An elbow bearing on a jib ends in a lock nut that must be kept clean, yet be reached without tools. Design the cover, 80 a year. Heights count from the hub's top rim.

- Hub: 86 mm outside, bore 72 mm. An O-ring in its side, centred 4.85 mm below the rim, measures 87.1 mm over the outside when fitted. The arm's top lies 15 mm below the rim.
- Lock nut and bent washer tab: 73 mm across, up to 14.3 mm high.
- Hollow post: 50 mm in diameter, ending 17 mm above the rim.
- A 10 mm air tube comes up through the post, leaves on the axis and twists as the elbow turns; it must not chafe.
- No load beyond a knock. Dusty hall.

A cup held by the O-ring alone pulls off by hand and needs no screws. The skirt's bore of 86.3 mm squeezes the 87.1 mm ring by 0.4 mm a side, a fifth of its cord. The skirt is 9 mm long: it covers the ring and ends 6 mm above the arm.

Acetal slides over rubber and lets the air tube twist in its hole without cutting it. The hole is 11 mm, with a chamfered outer edge, so little dust gets past the 10 mm tube.

Inside, the room is 76 mm wide and 20 mm high. That clears the washer's tab by 1.5 mm and the post by 3 mm. The step between room and skirt rests on the hub's rim and sets the height.

The cap is turned from a slice of rod, 94 mm outside, which leaves a skirt wall of nearly 4 mm. The top is 3 mm thick, since it carries nothing.

The part in CadQuery (millimetres):

```python
"""Hub cap. A cup over the lock nut; it sits on the hub's rim, and the O-ring holds its skirt."""

import cadquery as cq

HUB_D = 86
HUB_CAP_D, HUB_CAP_T, HUB_CAP_SKIRT, HUB_CAP_ROOM, HUB_CAP_HOLE = 94, 3, 9, (76, 20), 11

skirt, (room, ceiling) = HUB_D + 0.3, HUB_CAP_ROOM
top = ceiling + HUB_CAP_T

cap = (
    cq.Workplane("XY", origin=(0, 0, -HUB_CAP_SKIRT))
    .circle(HUB_CAP_D / 2)
    .extrude(HUB_CAP_SKIRT + top)
    .faces("<Z").workplane().hole(skirt, HUB_CAP_SKIRT)
    .faces("<Z").workplane().hole(room, HUB_CAP_SKIRT + ceiling)
    .faces(">Z").workplane().hole(HUB_CAP_HOLE)
)
cap = cap.faces(">Z").edges().chamfer(1)
cap = cap.faces("<Z").edges(cq.selectors.RadiusNthSelector(0)).chamfer(1)

result = cap
```
